- Job: holds a drive wheel's gear motor and slides up and down as the wheel's suspension.
- Datum: axle axis and the gearbox's mounting face; outboard is positive.
- Gearbox: 80 mm body, pilot 60 x 3 mm, four M6 threads on a 70 mm circle at 45°. Its 40 mm output flange turns and ends at +17 mm.
- Guides: two vertical 16 mm rods, 66 mm fore and aft, in the plane at -3 mm. Flanged bushes 18 mm outside, 17 mm long, flange 1 mm thick.
- Springs press on the upper bush flanges, 31 mm above the axle; the lower flanges end 31 mm below it.
- Locking strut: M8 stud, 12 mm long, pointing down in the rods' plane above the axle, shoulder at 64 mm height.
- Room: wheel parts turn beyond +14 mm, but between 52 and 124 mm diameter only beyond +19 mm; under the axle the floor, 31 mm below it at the lowest point of travel, has an 80 mm wide slot.
- Load: 500 N rolling, 1,900 N standing locked, at +37.5 mm; 60 N m peak torque.
- Indoors; 300 a year.

The wheel's load hangs outboard of the rods, so the carrier must keep that lever short. I mill it from 30 mm 6061 plate and sink the gearbox 18 mm into an 81 mm pocket. This brings the rods' plane to within 3 mm of the mounting face and leaves a 12 mm web for the four screws. Their 6 mm heads stand on the outer face and end at +18 mm, 1 mm short of the turning hub.

The lever is then 40.5 mm, and 1,900 N makes 77 N m. Bores 60 mm long hold the bushes with their middles 44 mm apart, so each takes 77 / 2 / 0.044 = 0.9 kN, or about 3.5 MPa on its bearing area. Each pair of seats is reamed to 18 mm in one line, because misaligned bushes would bind on the rod.

A 96 mm round body leaves 7.5 mm of wall about the pocket and still dips into the floor's slot. A 44 mm hole clears the turning flange. The lug on top is 30 mm wide and tapped M8, 14.5 mm deep, for the strut.

The part in build123d (millimetres):

```python
"""Wheel carrier. Y points up and z outboard; z = 0 is the outer face, 12 mm outboard of the gearbox's mounting face."""

from collections import namedtuple
from math import radians, tan
from build123d import *

GEARBOX_D = 80
GEARBOX_PILOT = 60
GEARBOX_PCD = 70
CARRIER_T = 30
CARRIER_WEB = 12
CARRIER_D = 96
CARRIER_HOLE = 44
EAR_LOW, EAR_TOP, EAR_END, LUG_W, LUG_TOP = -30, 30, 82, 30, 64  # about the axle
ROD_Y = 66
BUSH_D = 18
STRUT_STUD = (8, 12)
SLIP = 0.02
X = Vector(1, 0, 0)
Y = Vector(0, 1, 0)
PITCH = {2.5: 0.45, 3: 0.5, 4: 0.7, 5: 0.8, 6: 1, 8: 1.25, 10: 1.5, 12: 1.75}
TAP_DRILL = {2.5: 2.05, 3: 2.5, 4: 3.3, 5: 4.2, 6: 5, 8: 6.8, 10: 8.5, 12: 10.2}
CLEAR = {2.5: 2.9, 3: 3.4, 4: 4.5, 5: 5.5, 6: 6.6, 8: 9, 10: 11}
Bore = namedtuple("Bore", "at d depth kind sink fine", defaults=("drill", 0, 0))


def thread_of(bore):
    """Pitch and tap drill."""
    return (bore.fine, round(bore.d - bore.fine + 0.01, 1)) if bore.fine else (PITCH[bore.d], TAP_DRILL[bore.d])


def frame(origin, z, x):
    return Location(Plane(origin, x_dir=x, z_dir=z))


def circle_of(pcd, count, z=0, start=0):
    return [Rot(0, 0, start + 360 * k / count) * Pos(pcd / 2, 0, z) for k in range(count)]


def section(points, plane=Plane.XZ):
    """A closed outline. A third number at a corner is a chamfer, or if negative a radius."""
    with BuildSketch() as outline:
        Polygon(*[p[:2] for p in points], align=None)
        for u, v, size in (p for p in points if len(p) == 3):
            corner = outline.vertices().sort_by_distance((u, v, 0))[0]
            chamfer(corner, size) if size > 0 else fillet(corner, -size)
    return plane * outline.sketch


def bore_room(bore):
    """The room that a hole takes, with the drill's point."""
    r, depth = bore.d / 2, bore.depth
    points = [(0, 0.2), (bore.sink / 2 + 0.2, 0.2), (r, r - bore.sink / 2)] if bore.sink else [(0, 0), (r, 0)]
    points.append((r, -depth))
    if bore.kind == "tap":
        pitch, core = thread_of(bore)
        r, depth = core / 2, depth + 2 * pitch
        points += [(r, -bore.depth), (r, -depth)]
    points.append((0, -depth - (0 if bore.kind == "flat" else r * tan(radians(31)))))
    return Solid.revolve(section(points).face(), 360, Axis.Z).moved(bore.at)


def drill(bores):
    add([bore_room(bore) for bore in bores], mode=Mode.SUBTRACT)


def gearbox_screw_places(z):
    return circle_of(GEARBOX_PCD, 4, z, 45)


def carrier_outline():
    with BuildSketch() as outline:
        Circle(CARRIER_D / 2)
        with Locations((0, (EAR_LOW + EAR_TOP) / 2)):
            Rectangle(2 * EAR_END, EAR_TOP - EAR_LOW)
        Rectangle(LUG_W, LUG_TOP, align=(Align.CENTER, Align.MIN))  # takes the strut's rod
        fillet(outline.vertices().filter_by(lambda v: abs(v.Y) > 1), 8)
    return outline.sketch


def bush_places():
    return [frame((s * ROD_Y, y, -CARRIER_T / 2), up * Y, X) for s in (-1, 1) for y, up in ((EAR_TOP, 1), (EAR_LOW, -1))]


def carrier_rod_bores():
    strut = Bore(frame((0, LUG_TOP, -CARRIER_T / 2), Y, X), STRUT_STUD[0], STRUT_STUD[1] + 2.5, "tap")
    return [*(Bore(at, BUSH_D, EAR_TOP - EAR_LOW + 2, "ream") for at in bush_places()[::2]), strut]


with BuildPart() as part:
    extrude(carrier_outline(), -CARRIER_T)
    revolve(section([(0, 0), (CARRIER_HOLE / 2, 0), (CARRIER_HOLE / 2, 4 - CARRIER_WEB), (GEARBOX_PILOT / 2 + SLIP, 4 - CARRIER_WEB), (GEARBOX_PILOT / 2 + SLIP, -CARRIER_WEB),
                     (GEARBOX_D / 2 + 0.5, -CARRIER_WEB), (GEARBOX_D / 2 + 0.5, -CARRIER_T), (0, -CARRIER_T)]), Axis.Z, mode=Mode.SUBTRACT)
    with Locations(*gearbox_screw_places(0)):
        Hole(CLEAR[6] / 2, CARRIER_WEB)
    drill(carrier_rod_bores())

result = part.part
```
